Router bracket, operator's left-hand side member. It ties a clamp ring to the bracket's back and carries two attachments.

Datum: the spindle's axis, at the ring's lower end. The part's inner face lies 54 mm from the axis.
- Ring: 108 mm outside, 58 mm high, welded on where it touches.
- Back member: 6 mm thick, 307 mm high, its rear face 90 mm behind the axis; also welded, but only from behind, as the hood's plate ends 1 mm from its front face.
- Sensor strap, outside: two M5 screws, 4 and 36 mm behind the axis, 20 mm up.
- Hood clamp: an M8 stud passes through, 72 mm behind the axis, 29 mm up, and squeezes a plate against the inner face.
- Load: 100 N sideways at the cutter, 103 mm below the ring. A second side member shares it, with 113 mm between the centres.

Yearly need: 20.

The side load tips the ring with 100 x (103 + 29) = 13.2 N m. The two side members resist it as a pair, with 13,200 / 113 = 117 N up or down in each. A plate on edge hardly notices that. The 100 N also bend both plates flat, with 50 N on each over the 84 mm from the back member to the axis: 50 x 84 / (58 x 5² / 6) = 17 MPa, where S235 yields at 235. So thread length decides the thickness. At 5 mm, the M5 strap screws get a full diameter of thread without nuts inside, where the hood's plate lies.

S235 suits the welds, and the laser cuts everything but the threads. The plate is 58 mm high at the front, to match the ring, and rises in a straight slope to 307 mm at the back. There it supports the back member over its whole height.

The front edge runs 8 mm past the spindle's axis, so the line of contact with the ring has plate on both sides for welding. The M8 stud gets an 8.4 mm hole. Outer edges are broken by 0.4 mm.

The model, in CadQuery:

```python
"""Near cheek: the side member, lying on its inner face. x runs forward from the spindle's axis, y up from the ring's lower end, and z outward from the inner face, which is 54 from that axis."""

import cadquery as cq

PLATE_EDGE = 0.4


def plate(corners, t):
    """A slab from z = 0, with the edges of both faces broken."""
    return cq.Workplane("XY").polyline(corners).close().extrude(t).faces("|Z").edges().chamfer(PLATE_EDGE)


CARRIAGE_FRONT = -90
BRACKET_Z, BRACKET_H, BACK_T, CHEEK_T, CHEEK_FRONT = 1085, 307, 6, 5, 8
RING_H = 58
BAND_SCREWS, BAND_Z = (-36, -4), BRACKET_Z + 20
BAND_SCREW_D = 5
LEVER_X = -72
LEVER_Z = 1114
HANGER_SLOT = 8.4

CHEEK_OUTLINE = [(CARRIAGE_FRONT, 0), (CHEEK_FRONT, 0), (CHEEK_FRONT, RING_H), (CARRIAGE_FRONT + BACK_T, BRACKET_H), (CARRIAGE_FRONT, BRACKET_H)]

result = (
    plate(CHEEK_OUTLINE, CHEEK_T)
    .faces(">Z")
    .workplane(origin=(0, 0, 0))
    .pushPoints([(LEVER_X, LEVER_Z - BRACKET_Z)])
    .hole(HANGER_SLOT)
    .faces(">Z")
    .workplane(origin=(0, 0, 0))
    .pushPoints([(x, BAND_Z - BRACKET_Z) for x in BAND_SCREWS])
    .hole(BAND_SCREW_D)
)
```
